A steel core low at the front of a pool cleaner keeps its nose down. It sits in an ASA dome, and your part closes this dome, keeps the core dry and still, and joins it to a bracket.

Measure from the bracket's face. The dome's rim must end up 10.5 mm in front of it; the rim is 32.6 mm inside and 36.2 mm outside. The core's flat face, 32.3 mm across, lies 1.2 mm inside the rim. A 3.5 mm tapping screw comes through the bracket on the dome's axis and reaches 8.5 mm past its face. A knock puts 20 N sideways on the dome, 14 mm from the bracket. The whole is under chlorinated water all season. We build 50,000 a year, and nobody will open it again.

Since it is never opened, I weld the cap to the dome by ultrasound, which makes ASA the natural choice. A ridge 0.4 mm high runs round the 2 mm plate and melts into the rim. A low spigot, 32.5 mm across, centres the dome first.

Three pips stand 1.6 mm high where the core leaves 1.2 mm. As the weld closes they crush by 0.4 mm and clamp the core, so it cannot rattle.

A square stem, 9 mm wide and 8.5 mm long, reaches back to the bracket. The knock bends it with 20 × 14 = 280 N·mm, or about 3 MPa at its narrow end.

The screw cuts its own thread in a tapered hole, 2.9 to 2.7 mm across. The hole is 9.1 mm deep and stops 1.4 mm short of the inside, so the screw opens no path for water. Two mould plates and a core form everything.

The part in FreeCAD (millimetres):

```python
"""Weight cap. A spigot centres it in the dome. z = 0 is the plate's back, 8.5 mm in front of the bracket's face, and z points into the dome. The ridge is drawn whole, before the weld melts it into the dome's rim"""

import math

import FreeCAD as App
import Part
from FreeCAD import Vector

DIRECTOR = 0.4  # height of the ridge that melts in a weld
WEIGHT_X = -123
WEIGHT_R = 18
WEIGHT_WALL = 1.7
CAP_T, CAP_SPIGOT, PIP_H, STEM_W = 2, 1, 1.6, 9
BRACKET_X = -114.5
SCREW_D = 3.5


def half_section(points):
    """A section to revolve about z, from (radius, station) corners."""
    corners = [Vector(r, 0, s) for r, s in points]
    return Part.Face(Part.makePolygon(corners + corners[:1]))


def rounded_square(width, radius, z):
    """The outline of a square with rounded corners, centred on the z axis at height z."""
    half = width / 2
    centre = half - radius
    middle = centre + radius * math.sqrt(0.5)
    edges = []
    for angle in (0, 90, 180, 270):
        turn = App.Rotation(Vector(0, 0, 1), angle)
        side_start, start, mid, end = [
            turn.multVec(Vector(x, y, z))
            for x, y in [(half, -centre), (half, centre), (middle, middle), (centre, half)]
        ]
        edges.append(Part.LineSegment(side_start, start).toShape())
        edges.append(Part.Arc(start, mid, end).toShape())
    return Part.Wire(edges)


stem, spigot, ridge = BRACKET_X - WEIGHT_X, WEIGHT_R - WEIGHT_WALL - 0.05, WEIGHT_R - WEIGHT_WALL / 2 + 0.2
plate = half_section([(0, 0), (WEIGHT_R + 0.1, 0), (WEIGHT_R + 0.05, CAP_T), (ridge + DIRECTOR, CAP_T), (ridge, CAP_T + DIRECTOR), (ridge - DIRECTOR, CAP_T), (spigot, CAP_T),
                      (spigot - 0.3, CAP_T + CAP_SPIGOT), (spigot - 1.5, CAP_T + CAP_SPIGOT), (spigot - 1.7, CAP_T), (0, CAP_T)]).revolve(Vector(0, 0, 0), Vector(0, 0, 1), 360)

# three pips crush as the weld closes, and clamp the core
pips = []
for angle in (0, 120, 240):
    place = App.Rotation(Vector(0, 0, 1), angle).multVec(Vector(spigot - 5, 0, CAP_T))
    pips.append(Part.makeCone(1.2, 0.4, PIP_H, place))

inset = stem * math.tan(math.radians(2))
post = Part.makeLoft([rounded_square(STEM_W, 1.5, 0), rounded_square(STEM_W - 2 * inset, 1.5 - inset, -stem)], True, True)

cap = plate.multiFuse(pips + [post]).removeSplitter()
cap = cap.cut(Part.makeCone(0.4 * SCREW_D + 0.05, 0.4 * SCREW_D - 0.05, stem + 0.6, Vector(0, 0, -stem)))

result = cap
Part.show(result)
```
